Design the top of a 119 g quadcopter: hull, four hollow arms and pods. Datum: craft centre at floor; x left, y to tail, z up, mm.

- Lower shell: joint at z 62. Thread-forming 1.7 screws from below at (±7.8, −35), (±13.4, 32), (±49.2, ±45.1); leg screws at (±22.5, ±21.1).
- Pods: rotor axes (±64, ±64), arms 52° from x. A gear carrier stands in each pod: its 5.87 post passes the roof, its ring (radius 12 to 12.9, top z 63.2) has feet under it at ±110° from outboard, and its boss, top z 69.8, takes the guard's screw. The guard sits at z 70.7, with a 1.7 screw 11.4 outboard and 2.4 × 3.6 pegs at radius 11.4, ±72°.
- Motor: 7 across, top z 78, 10.68 inboard.
- Canopy: 27 × 15.8, y −29.6 to −2.6, seat z 74.3 rising to 80.7; 1.4 studs at (0, −23), (0, −15).
- Nose band: seat z 63.4 at y −49.2, rising 9.8° to y −29.5; 1.4 studs at (±7, −46).
- Door: 2 mm pivots, y 45.4, z 62, 25.8 overall.
- Battery: 20 wide, y 3.7 to 43.7, top z 56.6.

Rotor lift is up to 0.49 N each, on a full battery. We need 100,000 yearly.

Hull, arms and pods form one open-bottomed shell, so a single ABS moulding parted at the seam makes it. ABS also takes thread-forming screws and lets the canopy and band be heat staked. Walls are 0.9 mm to save mass, with 0.45 mm radii inside the pod roofs and 2.5 mm blends where the arms meet the hull.

Screw bosses are 3.5 mm across at their tips and hang from the roof. Each post hole is 5.95 mm, only 0.04 mm a side over the post, so it locates the pod. Peg holes are 4.3 mm deep, so that a peg's end never touches bottom.

A turret covers each motor, and a pin under its roof stops 0.2 mm above the can so that the motor cannot climb out. A keel ends 0.8 mm over the battery, with a ramp toward the tail to lead it in. The sprue stands in the canopy's recess, where its trimmed stub is hidden.

The model, in build123d:

```python
"""Upper shell."""

import math
from functools import cache
from build123d import *

ROTOR = 64  # each rotor axis from the middle, in x and in y
POD_ANGLE = 52
CORNERS = [(-1, -1), (1, -1), (1, 1), (-1, 1)]
SEAM = 62  # where the two shells meet
WALL = 0.9
RIB = 0.9
DRAFT = 0.6
SHUT_OFF = 3  # the lean of a window's edges where the mould's halves shut on each other
INSIDE_R = WALL / 2  # where two walls meet
PLAY = 0.15  # a side, between mouldings
PAST = 1  # how far a half body is drawn past the seam before it is trimmed
HULL_FORM = (0.47, 0.94, 0.2, 0.95)
HULL = [(-50, 49, 17.5, 61, 61), (-48.6, 47.6, 17.1, 64, 63.8), (-45.6, 42, 16, 66, 67.4), (-40, 35, 13.2, 69, 74), (-31, 26, 8.4, 72.6, 78)]
BELLY_Z = 47.5
SPINE_FORM = (0.3, 0.7, 0.3, 0.95)
SPINE_TOP = 82.6
SPINE = [(-20, 43, 10.6, 65, 65), (-18, 38, 10, 74, 74), (-12, 34, 9, 79.8, 79.8), (-5, 30.5, 7.2, SPINE_TOP, SPINE_TOP)]
SCOOP = [(10, 40, 4.8, 82.1, 82.1), (8.4, 41, 6.2, 83, 83)]
HOOD_LINE = [(7.6, -32, 72.6), (7.6, -43, 66.3)]
HOOD_LINE_D = (2.2, 0.9)
CANOPY_FORM = (0.38, 0.72, 0.58, 0.6)
COAMING = [(-34.4, 2.8, 12.4, 64, 68), (-33, 1.2, 11.3, 72, 78.6), (-31.5, -0.4, 9.7, 74.6, 82)]
CANOPY = [(-29.6, -2.6, 7.9, 74.3, 80.7), (-28.6, -3.8, 7.2, 76.6, 82.7), (-26.2, -6.4, 5.5, 78.8, 83.7), (-22.3, -11, 3, 81, 83.7), (-19.2, -15.2, 1, 82.1, 83.1)]
BAND = [(-49.2, 49, 16.2, 63.4, 80.4), (-48.7, 48, 16, 64.4, 81.1), (-46.3, 45, 14.9, 66.1, 81.9)]
BAND_INSIDE = (-45.1, 45, 13.6)
BAND_END = -29.5
CANOPY_STUDS = [(0, -23), (0, -15)]
SPRUE_AT, SPRUE_D, SPRUE_TOP, SPRUE_DRILL = (0, -10), 2.2, 81, 3  # the stub of the sprue is drilled down, and ends over 1 mm under the canopy
BAND_STUDS = [(-7, -46), (7, -46)]
STUD_D = 1.4
ARM = [(-7, 0, 12.2, 7, 71.2, 54.2), (-11, 0, 10, 5.4, 70.4, 54.4), (-15, 0, 8, 3.8, 69.2, 55), (-21, 0, 6.4, 2.8, 67.9, 56.6), (-30, 0.3, 6.1, 2.7, 67.5, 57.2),
       (-42, 1.8, 7.2, 2.9, 67.8, 55.8), (-54, 5.2, 9.4, 3.6, 68.8, 53.6), (-66, 10.4, 12.4, 4.6, 70, 51.8), (-76, 15.4, 14.4, 5, 70.6, 51)]
ARM_CROWN, ARM_BLEND = 0.25, 2.5
POD_R, POD_TOP_R, POD_BOTTOM_R = 14.9, 14.3, 13.9
POD_TOP, POD_BOTTOM = 70.7, 53.5
CHEEK_R, CHEEK_TOP, CHEEK_GAP = 13.7, 73.4, 8.8  # the two raised cheeks beside the turret, behind the guard's plate
CHEEK_FRONT, CHEEK_CREST, CHEEK_FOOT, CHEEK_BULGE = 0.5, -6.7, -13, 0.5
TURRET_FORM = (0.55, 0.6, 0.08, 0.9)
TURRET = [(-18.4, -5.2, 5.8, 64, 64), (-17.3, -5.7, 5, 79.6, 79.6), (-16.7, -6.3, 4.4, 80.3, 80.3)]
INLET_D, INLET_R, INLET_ANGLE = 2.2, 5, 140  # cooling air enters at the post's foot
PILOT_D = 1.35
CLEAR_D = 1.9
BOSS_D = 3.5
BOSS_ROOT_R = 0.3
NECK_SCREW = -24
HULL_SCREWS = [(-7.8, -35), (7.8, -35), (-13.4, 32), (13.4, 32)]
NECK_CORE, HULL_CORE, LEG_CORE = 66.6, 68.4, 68.2  # how high the bosses are cored
MODULE = 0.3
PINION_TEETH = 11
GEAR_TEETH = 60
CENTRES = MODULE * (PINION_TEETH + GEAR_TEETH) / 2 + 0.03  # opened so that the teeth run free at either end of the moulding tolerance
MOTOR_LONG = 20
MOTOR_Z = 58
DECK_Z, DECK = 61, 2.2
POST_HOLE_D = 5.95
RING_R = 12.9
MOTOR_STOP_D, MOTOR_STOP_AT = 1.6, (1.8 - CENTRES, 0)  # under the turret's roof, so that the pinion cannot leave its mesh
BOLT_R = 11.4  # the circle of the guard's fixings
SPOKE_ANGLE = 110
PEG_ANGLE = 72
PEG_D = 2.5
PEG_LONG = 3.6
PEG_HOLE = PEG_LONG + 0.7  # with room for the gate's mark on a peg's end
LEG_AT, LEG_ANGLE = (25.3, 23.1), 36
HEEL_AT = -3.4
CELL_HIGH = 8
FLOOR_Z = BELLY_Z + WALL
CELL_Z = FLOOR_Z + 0.2
CELL_TOP = CELL_Z + CELL_HIGH
KEEL_FRONT, KEEL_KNEE, KEEL_REAR, KEEL_Z, KEEL_RISE = 22, 34, 40, CELL_TOP + 0.8, 4
DOOR_Y, DOOR_WIDE, DOOR, DOOR_HIGH, DOOR_PEG = 45.4, 21.4, 2, 13.2, 1.5
DOOR_TOP_WIDE = DOOR_WIDE + 2 * DOOR_HIGH * math.tan(math.radians(SHUT_OFF))  # its sides lean with its opening
DOOR_ROOF, GUSSETS = DOOR / 2 + 0.45, (-7.5, -2.5, 2.5, 7.5)
TAIL_OUT = HULL[0][1] + 6
PODS = [Pos(sx * ROTOR, sy * ROTOR) * Rot(0, 0, sy * (90 + sx * (POD_ANGLE - 90))) for sx, sy in CORNERS]
LEGS = [Pos(sx * LEG_AT[0], sy * LEG_AT[1]) * Rot(0, 0, sy * (90 + sx * (LEG_ANGLE - 90))) for sx, sy in CORNERS]
HANDS = [sx * sy for sx, sy in CORNERS]  # 1 turns clockwise from above
DOWN = (Align.CENTER, Align.CENTER, Align.MAX)


def polar(r, angle):
    return r * math.cos(math.radians(angle)), r * math.sin(math.radians(angle))


def spot(place, *point):
    return tuple((place * Pos(*point)).position)


INLETS = [polar(INLET_R, a) for a in (-INLET_ANGLE, INLET_ANGLE)]
PEGS = [polar(BOLT_R, a) for a in (-PEG_ANGLE, PEG_ANGLE)]
NECK_SCREWS = [spot(pod, NECK_SCREW, 0)[:2] for pod in PODS]
LEG_SCREWS = [spot(leg, HEEL_AT, 0)[:2] for leg in LEGS]


def pin(d, root, tip, at=(0, 0), draft=DRAFT):
    """A round boss or core pin, d across at its tip and thicker toward its root."""
    grow = abs(tip - root) * math.tan(math.radians(draft))
    plane = Plane((*at, root), z_dir=(0, 0, tip - root))
    return Solid.make_cone(d / 2 + grow, d / 2, abs(tip - root), plane) if draft else Solid.make_cylinder(d / 2, abs(tip - root), plane)


def bore(d, z0, z1, at=(0, 0)):
    return pin(d, z0, z1, at, 0)


def pilot(mouth, floor, at):
    """The cored hole for a thread-forming screw."""
    return pin(PILOT_D - 0.1, mouth, floor, at)


def lead_in(d, z, way, at=(0, 0), size=0.3):
    """The chamfer at the mouth z of a hole that runs up (1) or down (-1)."""
    return Solid.make_cone(d / 2 + size, d / 2, size, Plane((*at, z), z_dir=(0, 0, way)))


def rib(x0, x1, y0, y1, root, tip, draft=DRAFT):
    """A rib or pocket with these sizes at its tip, thicker toward its root; draft is one angle, or one for each of the four sides."""
    high, way, wide, long = abs(tip - root), math.copysign(1, tip - root), x1 - x0, y1 - y0
    left, right, front, rear = (high * math.tan(math.radians(angle)) for angle in (draft if isinstance(draft, tuple) else 4 * (draft,)))
    y, near = (y1 + rear, rear) if way > 0 else (y0 - front, front)
    return Solid.make_wedge(wide + left + right, high, long + front + rear, left, near, left + wide, near + long, Plane((x0 - left, y, root), (1, 0, 0), (0, -way, 0)))


def oval(y0, y1, half, z0, z1, form):
    nose, nose_full, tail, tail_full = form
    at = lambda x, y: (x, y, z0 + (z1 - z0) * (y - y0) / (y1 - y0))
    ya, yb = y0 + nose * (y1 - y0), y1 - tail * (y1 - y0)
    quarter = lambda x, y, tip, full: [at(0, tip), at(x * full, tip), at(x, y + (tip - y) * full), at(x, y)]
    runs = [quarter(half, ya, y0, nose_full), [at(half, ya), at(half, yb)], quarter(half, yb, y1, tail_full)[::-1],
            quarter(-half, yb, y1, tail_full), [at(-half, yb), at(-half, ya)], quarter(-half, ya, y0, nose_full)[::-1]]
    return Face(Wire([Edge.make_bezier(*run) if len(run) > 2 else Edge.make_line(*run) for run in runs]))


def stack(rows, form, ruled=False):
    with BuildPart() as body:
        loft([oval(*row, form) for row in rows], ruled=ruled)
    return body.part


def round_top(body, radius=INSIDE_R):
    """A room with the edge of its ceiling rounded."""
    return body.fillet(radius, body.faces().sort_by(Axis.Z)[-1].edges())


def height(row, y):
    """The height at y of a row's plane."""
    return row[3] + (row[4] - row[3]) * (y - row[0]) / (row[1] - row[0])


def grown(row, by, lift=0):
    return row[0] - by, row[1] + by, row[2] + by, height(row, row[0] - by) + lift, height(row, row[1] + by) + lift


def hollow(rows, wall=WALL):
    """The rows of the room inside a stack: open at the first row, with a floor under the last."""
    inside, way = [], math.copysign(1, rows[-1][3] - rows[0][3])
    for k, row in enumerate(rows):
        a, b = rows[max(k - 1, 0)], rows[min(k + 1, len(rows) - 1)]
        rises = [abs(b[3] - a[3]), abs(b[4] - a[4]), abs(b[3] + b[4] - a[3] - a[4]) / 2]
        leans = [abs(b[i] - a[i]) / rise for i, rise in enumerate(rises)]
        sink = 0 if k == 0 else wall if k == len(rows) - 1 else wall * math.sin(math.atan(leans[2]))
        nose, tail, side = (wall * math.hypot(1, lean) - sink * lean for lean in leans)
        inside.append((row[0] + nose, row[1] - tail, row[2] - side, row[3] - way * sink, row[4] - way * sink))
    return inside


def slab(row, y_end, half, lift, high):
    """What lies ahead of y_end, from lift to lift + high above a row's plane."""
    front = row[0] - 3
    with BuildPart() as body:
        with BuildSketch(Plane.YZ):
            Polygon((front, height(row, front) + lift), (y_end, height(row, y_end) + lift), (y_end, height(row, y_end) + lift + high), (front, height(row, front) + lift + high), align=None)
        extrude(amount=half, both=True)
    return body.part


def arm_section(x, y, half, crest, z, way):
    base = SEAM - way * PAST
    high = z - base
    flank = lambda s: [(x, y + s * half, base), (x, y + s * (half - 0.15), base + 0.55 * high), (x, y + s * (half + crest) / 2, z - (0.23 if way > 0 else 0.17) * high), (x, y + s * crest, z - way * ARM_CROWN)]
    a, b = flank(1), flank(-1)
    return Face(Wire([Edge.make_bezier(*a), Edge.make_bezier(a[-1], (x, y, z + way * ARM_CROWN), b[-1]), Edge.make_bezier(*b[::-1]), Edge.make_line(b[0], a[0])]))


def cheeks(wall):
    """The raised cheeks on a pod's top; with a wall, the room under them."""
    base, top = POD_TOP - 2, CHEEK_TOP - wall
    with BuildPart() as body:
        add(pin(2 * (CHEEK_R - wall), base, top + 1, draft=5))
        with BuildSketch(Plane.XZ) as profile:
            with BuildLine():
                foot, crest = (CHEEK_FOOT + 1.4 * wall, base), (CHEEK_CREST + 0.2 * wall, top)
                Polyline(foot, (CHEEK_FRONT - wall + 0.2, base), (CHEEK_FRONT - wall, top), crest)
                SagittaArc(foot, crest, CHEEK_BULGE)
            make_face()
            if wall:
                fillet(profile.vertices().group_by(Axis.Y)[-1], wall)
        extrude(amount=POD_R, both=True, mode=Mode.INTERSECT)
        with BuildSketch(Plane.YZ):
            half, lean = CHEEK_GAP / 2 + wall, (top - base + 2) * math.tan(math.radians(1))
            Polygon((-half, base - 1), (half, base - 1), (half + lean, top + 1), (-half - lean, top + 1), align=None)
        extrude(amount=POD_R, both=True, mode=Mode.SUBTRACT)
        if wall:
            fillet([edge for edge in body.edges() if edge.center().Z > base + 0.5 and abs((edge % 0.5).Y) < 0.9], INSIDE_R)
    return body.part


@cache
def arm(way, hand, wall):
    """The upper (1) or lower (-1) half of an arm with its pod; with a wall, the room inside it."""
    base, end, end_r = SEAM - way * PAST, (POD_TOP if way > 0 else POD_BOTTOM) - way * wall, (POD_TOP_R if way > 0 else POD_BOTTOM_R) - wall * 0.92
    with BuildPart() as body:
        with BuildSketch(Plane.XZ) as profile:
            with BuildLine():
                ThreePointArc((POD_R - wall, base), ((POD_R - wall + end_r) / 2 + 0.1, (base + end) / 2), (end_r, end))
                Polyline((end_r, end), (0, end), (0, base), (POD_R - wall, base))
            make_face()
            fillet(profile.vertices().sort_by_distance((end_r, end))[0], INSIDE_R if wall else 0.6)
        revolve(axis=Axis.Z)
        sections = []
        for k, (x, sweep, half, crest, top, bottom) in enumerate(ARM):
            a, b = ARM[max(k - 1, 0)], ARM[min(k + 1, len(ARM) - 1)]
            side = wall * math.hypot(1, (abs(b[1] - a[1]) + abs(b[2] - a[2])) / (b[0] - a[0]))
            sections.append(arm_section(x, hand * sweep, half - side, (crest if way > 0 else 0.5 * half) - 0.45 * side, (top if way > 0 else bottom) - way * wall * 1.05, way))
        loft(sections)
        if way > 0:
            rows = [grown(TURRET[0], -wall), grown(TURRET[1], -wall, TURRET[2][3] - TURRET[1][3] - wall)] if wall else TURRET
            turret = stack(rows, TURRET_FORM, ruled=True)
            add(round_top(turret) if wall else turret, rotation=(0, 0, -90))
            add(cheeks(wall))
    return body.part


def airframe(rows, way):
    """The upper (1) or lower (-1) half of the hull with its four arms, blended at their roots."""
    with BuildPart() as body:
        add(stack(rows, HULL_FORM))
        add([pod * arm(way, hand, 0) for pod, hand in zip(PODS, HANDS)])
        fillet([edge for edge in body.edges(Select.NEW) if way * (edge.center().Z - SEAM) > 0], ARM_BLEND)
    return body.part


def band_seat(wall):
    """The ledge for the nose band; with a wall, what the room gives up behind it."""
    inside = (*BAND_INSIDE, height(BAND[0], BAND_INSIDE[0]), height(BAND[0], BAND_INSIDE[1]))
    with BuildPart() as seat:
        add(slab(BAND[0], BAND_END + 0.1 + wall, 20, -wall, 9))
        add(stack([grown(inside, -0.05 - wall, -3), grown(inside, -0.3 - wall, 12)], HULL_FORM), mode=Mode.SUBTRACT)
    return seat.part


def canopy_seat(wall):
    return stack([grown(CANOPY[0], PLAY + wall, -wall), grown(CANOPY[0], PLAY + wall + 0.4, 10)], CANOPY_FORM)


def door_way(z0, z1):
    """The opening for the battery door, widest at the seam."""
    half = DOOR_TOP_WIDE / 2 + 0.25 - abs(z1 - SEAM) * math.tan(math.radians(SHUT_OFF))
    return rib(-half, half, DOOR_Y - DOOR / 2 - 0.1, TAIL_OUT + 1, z0, z1, (SHUT_OFF, SHUT_OFF, DRAFT, SHUT_OFF))


def door_jambs(root, tip):
    return [rib(*sorted((s * (DOOR_WIDE / 2 + 0.2), s * 20)), DOOR_Y - DOOR / 2 - 1.2, TAIL_OUT, root, tip) for s in (-1, 1)]


def door_bearing():
    return Solid.make_cylinder(DOOR / 2 + PLAY, DOOR_TOP_WIDE + 2 * (DOOR_PEG + PLAY), Plane((-DOOR_TOP_WIDE / 2 - DOOR_PEG - PLAY, DOOR_Y, SEAM), z_dir=(1, 0, 0)))


def pod_pad(d, angle, bottom):
    """A boss under the pod's top that runs out into its wall."""
    with BuildPart() as pad:
        for z, more in ((bottom, 0), (POD_TOP, 0.2)):
            with BuildSketch(Plane.XY.offset(z)):
                with PolarLocations(BOLT_R + 2, 1, angle):
                    SlotCenterToCenter(4, d + more)
        loft()
    return pad.part


def with_bosses(room, bosses, radius=INSIDE_R):
    """A room of the upper shell less the bosses or ribs that hang in it, with their roots rounded."""
    mouth = room.bounding_box().min.Z + PAST
    with BuildPart() as rest:
        add(room)
        add(bosses, mode=Mode.SUBTRACT)
        fillet([edge for edge in rest.edges(Select.NEW) if edge.center().Z > mouth], radius)
    return rest.part


boss = lambda at: pin(BOSS_D, 76, SEAM - PAST - 1, at)
# the keel keeps the cell down, and its ramp leads it in
keel = split(rib(-RIB / 2, RIB / 2, KEEL_FRONT, KEEL_REAR, SPINE_TOP, KEEL_Z), Plane((0, KEEL_KNEE, KEEL_Z), z_dir=(0, -KEEL_RISE, KEEL_REAR - KEEL_KNEE)))
with BuildPart() as room:
    add(stack(hollow(HULL), HULL_FORM))
    add(band_seat(WALL), mode=Mode.SUBTRACT)
    add(with_bosses(stack(hollow(SPINE, WALL)[:-1] + [grown(SPINE[-1], -0.3, SCOOP[0][3] - SPINE_TOP - WALL)], SPINE_FORM), keel))
    add(stack(hollow(COAMING), CANOPY_FORM))
    add(canopy_seat(WALL), mode=Mode.SUBTRACT)
    for pod, hand, neck, leg in zip(PODS, HANDS, NECK_SCREWS, LEG_SCREWS):
        padded = with_bosses(arm(1, hand, WALL), [pod_pad(PEG_D + 2, a, POD_TOP - PEG_HOLE - 1) for a in (-PEG_ANGLE, PEG_ANGLE)])
        add(with_bosses(pod * padded, [boss(neck), boss(leg)], BOSS_ROOT_R))
    add(with_bosses(room.part, [boss(at) for at in HULL_SCREWS], BOSS_ROOT_R), mode=Mode.REPLACE)
    # two ribs bear on the carrier above its feet
    pads = [Rot(0, 0, a) * rib(RING_R - WALL, POD_R, -RIB / 2, RIB / 2, CHEEK_TOP, DECK_Z + DECK) for a in (-SPOKE_ANGLE, SPOKE_ANGLE)]
    pads += [pin(MOTOR_STOP_D, TURRET[2][3], MOTOR_Z + MOTOR_LONG + 0.2, MOTOR_STOP_AT)]
    add([pod * pad for pod in PODS for pad in pads], mode=Mode.SUBTRACT)
    add(door_jambs(72, SEAM - PAST - 1), mode=Mode.SUBTRACT)
    # gussets behind the edge that stops the open door
    add([rib(x - RIB / 2, x + RIB / 2, DOOR_Y - 4, TAIL_OUT, 72, SEAM + DOOR_ROOF) for x in GUSSETS], mode=Mode.SUBTRACT)
    add(keel, mode=Mode.SUBTRACT)
with BuildPart() as shell:
    add(airframe(HULL, 1))
    add(band_seat(0), mode=Mode.SUBTRACT)
    add(stack(SPINE, SPINE_FORM))
    add(stack(COAMING, CANOPY_FORM))
    for side in (-1, 1):
        a, b = (Vector(side * x, y, z) for x, y, z in HOOD_LINE)
        add(Solid.make_cone(HOOD_LINE_D[0] / 2, HOOD_LINE_D[1] / 2, (b - a).length, Plane(a, z_dir=b - a)))
    add([canopy_seat(0), stack(SCOOP, SPINE_FORM)], mode=Mode.SUBTRACT)
    add(pin(SPRUE_D, height(CANOPY[0], SPRUE_AT[1]) - 0.5, SPRUE_TOP, SPRUE_AT, 2))
    with Locations((*SPRUE_AT, SPRUE_TOP)):
        Cone(0, SPRUE_DRILL / 2, 0.3 * SPRUE_DRILL, align=DOWN, mode=Mode.SUBTRACT)
    split(bisect_by=Plane.XY.offset(SEAM))
    add(room.part, mode=Mode.SUBTRACT)
    add(split(keel, Plane.XY.offset(SEAM), Keep.BOTTOM, mode=Mode.PRIVATE))
    holes = [bore(d, POD_TOP - 2, POD_TOP + 1, at) for d, at in ((POST_HOLE_D, (0, 0)), (CLEAR_D, (BOLT_R, 0)), *((INLET_D, at) for at in INLETS))]
    holes += [lead_in(POST_HOLE_D, POD_TOP - WALL, 1)]
    holes += [cut for at in PEGS for cut in (pin(PEG_D, POD_TOP, POD_TOP - PEG_HOLE, at), lead_in(PEG_D, POD_TOP, -1, at))]
    add([pod * hole for pod in PODS for hole in holes], mode=Mode.SUBTRACT)
    add([pilot(SEAM, floor, at) for places, floor in ((NECK_SCREWS, NECK_CORE), (HULL_SCREWS, HULL_CORE), (LEG_SCREWS, LEG_CORE)) for at in places], mode=Mode.SUBTRACT)
    for row, studs in ((CANOPY[0], CANOPY_STUDS), (BAND[0], BAND_STUDS)):
        add([bore(STUD_D + PLAY, height(row, y) - 1.5, height(row, y) + 1, (x, y)) for x, y in studs], mode=Mode.SUBTRACT)
    add(door_way(SEAM - 1, SEAM + DOOR_ROOF), mode=Mode.SUBTRACT)
    add(door_bearing(), mode=Mode.SUBTRACT)

result = shell.part
```
